- Holds the two taper roller bearings of a bevel gear shaft in a robot's aluminium wrist housing. Three per robot, 3,000 a year.
- Heights run along the shaft from the point where the gears' axes cross.
- Bearings 25 × 47 × 15. Their outer rings back onto shoulders at 65.5 and 112 mm, facing away from each other.
- The bevel gear, 84.5 mm across, ends at 50 mm, on the inner side.
- Shaft, bearings and gears are set on the bench and go in from outside as one unit.
- Housing: outer face at 125 mm, faced to 117 mm round the bore. Its bore may be chosen up to 100 mm.
- Spur gears sweep across from 134 mm up.
- Tooth forces about 1 kN at up to 1,300 rpm, in grease.

Because the unit goes in from outside, the bevel gear has to pass the housing's bore. That sets the outside: 89.97 mm in a 90 mm bore clears the 84.5 mm gear and stays under the 100 mm limit.

The two seats are 46.98 mm, 0.02 under the outer rings, with a 41 mm bore between them that forms both shoulders. Their 46.5 mm spacing is cut in this one piece, so the shaft's nut can set the bearings on the bench and nothing changes when the unit goes in.

A flange 118 mm across and 8 mm thick sits on the housing at 117 mm and ends flush with its outer face. Four M6 screws hold it. Their heads end at 131 mm, 3 mm below the gears.

C45 steel keeps the bearing fits as the wrist warms, which aluminium round steel rings would not. It is turned, then ground outside and in both seats.

The part in FreeCAD (millimetres):

```python
"""Bearing cartridge."""

import math
import FreeCAD as App
import Part
from FreeCAD import Vector

HOUSED = 0.02  # interference of a bearing's outer ring in its seat
SLIP = 0.03
CLEARANCE = {3: 3.4, 4: 4.5, 5: 5.5, 6: 6.6, 8: 9, 10: 11, 12: 13.5, 16: 17.5, 20: 24}


def polar(radius, angle):
    return radius * math.cos(math.radians(angle)), radius * math.sin(math.radians(angle))


def around(circle, count, z=0):
    """Points on a bolt circle: so many evenly, half a step off the x axis."""
    return [Vector(*polar(circle / 2, (k + 0.5) * 360 / count), z) for k in range(count)]


BEVEL_BEARING = (25, 47, 15)
WRIST_FACE = 125
MITRE_BACK = 50
CARTRIDGE, CARTRIDGE_FLANGE, CARTRIDGE_SEAT = 90, 118, 117
CARTRIDGE_SCREWS = around(104, 4, CARTRIDGE_SEAT)
BEVEL_SHIM = 0.5  # picked at assembly, for the mitres' backlash
BEVEL_SEATS = (MITRE_BACK + BEVEL_SHIM + BEVEL_BEARING[2], 112)


def chamfered(profile):
    """A turned profile of (diameter, z), or (diameter, z, chamfer), as plain points on the XZ plane."""
    points, plain = [Vector(p[0] / 2, 0, p[1]) for p in profile], []
    for k, (at, corner) in enumerate(zip(points, profile)):
        if corner[2:]:
            for step in (-1, 1):
                direction = (points[(k + step) % len(points)] - at).normalize()
                plain.append(at + direction * corner[2])
        else:
            plain.append(at)
    return plain


def turned(profile):
    """Revolves a turned profile about z."""
    points = chamfered(profile)
    face = Part.Face(Part.makePolygon(points + points[:1]))
    return face.revolve(Vector(0, 0, 0), Vector(0, 0, 1), 360)


CUP_SEAT = BEVEL_BEARING[1] - HOUSED
BEARING_CARTRIDGE = [
    (CUP_SEAT, MITRE_BACK + 2, 0.5),
    (CARTRIDGE - SLIP, MITRE_BACK + 2, 1.5),
    (CARTRIDGE - SLIP, CARTRIDGE_SEAT),
    (CARTRIDGE_FLANGE, CARTRIDGE_SEAT, 0.5),
    (CARTRIDGE_FLANGE, WRIST_FACE, 0.5),
    (CUP_SEAT, WRIST_FACE, 0.5),
    (CUP_SEAT, BEVEL_SEATS[1]),
    (41, BEVEL_SEATS[1]),
    (41, BEVEL_SEATS[0]),
    (CUP_SEAT, BEVEL_SEATS[0]),
]

cartridge = turned(BEARING_CARTRIDGE)
for screw in CARTRIDGE_SCREWS:
    cartridge = cartridge.cut(Part.makeCylinder(CLEARANCE[6] / 2, WRIST_FACE - CARTRIDGE_SEAT, screw))

result = cartridge
Part.show(result)
```
